In a flat servo this wheel has to turn around a fixed hood that covers the motor's pinion. Heights are in mm above the deck.

- Hood: 6.8 across, up to 4.0, its axis 0.3 off the wheel's. A 4.0 boss on the wheel's axis goes on to 4.5.
- Its own pinion starts at 4.5 with a toothed stub 1.6 long: 10 teeth, module 0.4, 20°, shifted +0.42, turned down to 4.4. Wheel and pinion turn as one.
- Driver: 11 teeth, module 0.3, 20°, shifted +0.42, tip 4.15, at 8.8 centres, toothed from 1.2 to 3.0. The ratio is 48:11, with 0.03 backlash.
- Other gears: one ends at 1.2 below, one begins at 6.6 above. From 3.2 up, a third leaves a radius of 5.3.
- Torque 0.10 N m at stall, 1,230 rpm on 6 V, greased.

The teeth must mesh low down, beside the hood, while the pinion that holds the wheel starts above it. A cup joins the two levels. Its 48 teeth stand on a 1.0 mm rim at the open end, and its closed end is pressed on the stub.

The bore is 8.0 mm. The hood sits 0.3 mm off centre, so the closest gap is 4.0 − 3.4 − 0.3 = 0.3 mm. The outside is 9.6 mm, which leaves a wall of 0.8 mm and passes the gear beside it by 0.5 mm. The cup is 4.4 mm high and 2.9 mm deep inside, so 1.5 mm is left to grip the stub.

It is turned from 16MnCr5, broached with the stub's tooth form, hobbed and case-hardened. The broached hole is slightly tight on tips and flanks, and a countersink leads the stub in. The stub shows 0.1 mm inside the cup, so the pinion runs on the boss and the wheel doesn't.

The part in CadQuery (millimetres):

```python
"""Wheel 2, its open end down on z = 0, which lies 1.7 above the deck."""

from math import acos, cos, pi, radians, sin, tan
import cadquery as cq

DECK_TOP = 14.0
GEAR_ROOM = 0.3  # between a gear and a wall
PRESSURE_ANGLE = 20


class Gear:
    def __init__(self, module, teeth, shift, tip, thinned):
        self.module, self.teeth, self.shift = module, teeth, shift
        self.tip, self.thinned = tip, thinned


class Stack:
    def __init__(self, pinion, wheel, length, stub_d, stub_l, face, bore):
        self.pinion, self.wheel, self.length = pinion, wheel, length
        self.stub_d, self.stub_l, self.face, self.bore = stub_d, stub_l, face, bore


def involute(angle):
    return tan(angle) - angle


def stage(module, teeth, tips, centres, shift, backlash):
    """A pinion with full teeth, and its wheel: shifted to suit the centres, and thinned by the whole backlash."""
    pressure = radians(PRESSURE_ANGLE)
    working = acos(module * sum(teeth) / 2 * cos(pressure) / centres)
    both = sum(teeth) * (involute(working) - involute(pressure)) / (2 * tan(pressure))
    return Gear(module, teeth[0], shift, tips[0], 0.0), Gear(module, teeth[1], both - shift, tips[1], backlash)


def root_d(gear):
    return gear.module * (gear.teeth - 2.5 + 2 * gear.shift)


MOTOR_CENTRES, IDLER_CENTRES, OUTPUT_CENTRES = 9.1, 8.8, 10.6
MOTOR_PINION, WHEEL_1 = stage(0.3, (9, 52), (3.56, 15.8), MOTOR_CENTRES, 0.5, 0.05)
PINION_1, WHEEL_2 = stage(0.3, (11, 48), (4.15, 14.64), IDLER_CENTRES, 0.42, 0.03)
PINION_2, WHEEL_3 = stage(0.4, (10, 34), (5.12, 14.06), IDLER_CENTRES, 0.42, 0.02)
PINION_3, OUTPUT_WHEEL = stage(0.5, (11, 31), (6.9, 16.3), OUTPUT_CENTRES, 0.4, 0.02)
WASHER_T = 0.2
WHEEL_GAP = 0.5
GEAR_1 = Stack(PINION_1, WHEEL_1, 2.8, 3.7, 1.0, 0.9, 2.02)
GEAR_2 = Stack(PINION_2, WHEEL_2, 3.9, 4.4, 1.6, 1.0, 2.02)
GEAR_3 = Stack(PINION_3, WHEEL_3, 5.2, 5.9, 1.8, 1.7, 2.015)
STUB_FIT, FLANK_FIT, STUB_SINK = 0.02, 0.01, 140  # tight on tips and flanks; the angle of the hole's lead-in
STUB_PROUD = 0.1  # a stub stands out of its wheel, so that only the pinion's smooth end runs on the thrust face
WHEEL_1_Z = DECK_TOP + GEAR_ROOM
GEAR_1_Z = WHEEL_1_Z - STUB_PROUD
WHEEL_2_Z = WHEEL_1_Z + GEAR_1.face + WHEEL_GAP
GEAR_3_Z = GEAR_1_Z + GEAR_1.length + WASHER_T
GEAR_TOP = GEAR_3_Z + GEAR_3.length
GEAR_2_Z = GEAR_TOP - GEAR_2.length
CUP_D, CUP_BORE = 9.6, 8.0  # wheel 2 is a cup over the hood
CUP_H, CUP_DEPTH = GEAR_2_Z + GEAR_2.stub_l - WHEEL_2_Z, GEAR_2_Z + STUB_PROUD - WHEEL_2_Z


def toothed(gear):
    """Involute teeth, the first on +x."""
    pressure, pitch_r = radians(PRESSURE_ANGLE), gear.module * gear.teeth / 2
    base_r, root_r, tip_r = pitch_r * cos(pressure), root_d(gear) / 2, gear.tip / 2
    thickness = gear.module * (pi / 2 + 2 * gear.shift * tan(pressure)) - gear.thinned

    def flank(r, side, tooth=0):
        roll = acos(min(base_r / r, 1))
        turn = 2 * pi * tooth / gear.teeth + side * (thickness / (2 * pitch_r) + involute(pressure) - involute(roll))
        return r * cos(turn), r * sin(turn)

    fillet_r = root_r + gear.module / 4  # the root is rounded below the mate's tip
    start_r = base_r if base_r - fillet_r > 0.04 else fillet_r
    radii = [start_r + (tip_r - start_r) * k / 4 for k in range(5)]
    outline = cq.Workplane("XY").moveTo(*flank(fillet_r, -1))
    for tooth in range(gear.teeth):
        if start_r > fillet_r:
            outline = outline.lineTo(*flank(start_r, -1, tooth))
        outline = (
            outline.spline([flank(r, -1, tooth) for r in radii[1:]], includeCurrent=True)
            .threePointArc(flank(tip_r, 0, tooth), flank(tip_r, 1, tooth))
            .spline([flank(r, 1, tooth) for r in radii[-2::-1]], includeCurrent=True)
        )
        if start_r > fillet_r:
            outline = outline.lineTo(*flank(fillet_r, 1, tooth))
        outline = outline.threePointArc(flank(root_r, 0, tooth + 0.5), flank(fillet_r, -1, tooth + 1))
    return outline.close()


def half_section(points):
    """A turned outline of (radius, height) points, to revolve about z."""
    return cq.Workplane("XZ").polyline(points).close()


def countersink(d, z, angle):
    """A hole's lead-in, from a face at height z downward."""
    return half_section([(0, z), (d / 2, z), (0, z - d / 2 / tan(radians(angle / 2)))])


def stub_hole(stack):
    pinion = stack.pinion
    return toothed(Gear(pinion.module, pinion.teeth, pinion.shift, stack.stub_d - STUB_FIT, FLANK_FIT))


wheel = (
    toothed(WHEEL_2)
    .extrude(GEAR_2.face)
    .union(cq.Workplane("XY").circle(CUP_D / 2).extrude(CUP_H))
    .cut(cq.Workplane("XY").circle(CUP_BORE / 2).extrude(CUP_DEPTH))
    .cut(stub_hole(GEAR_2).extrude(CUP_H))
    .cut(countersink(GEAR_2.stub_d + 0.1, CUP_H, STUB_SINK).revolve(360, (0, 0, 0), (0, 1, 0)))
)

result = wheel
```
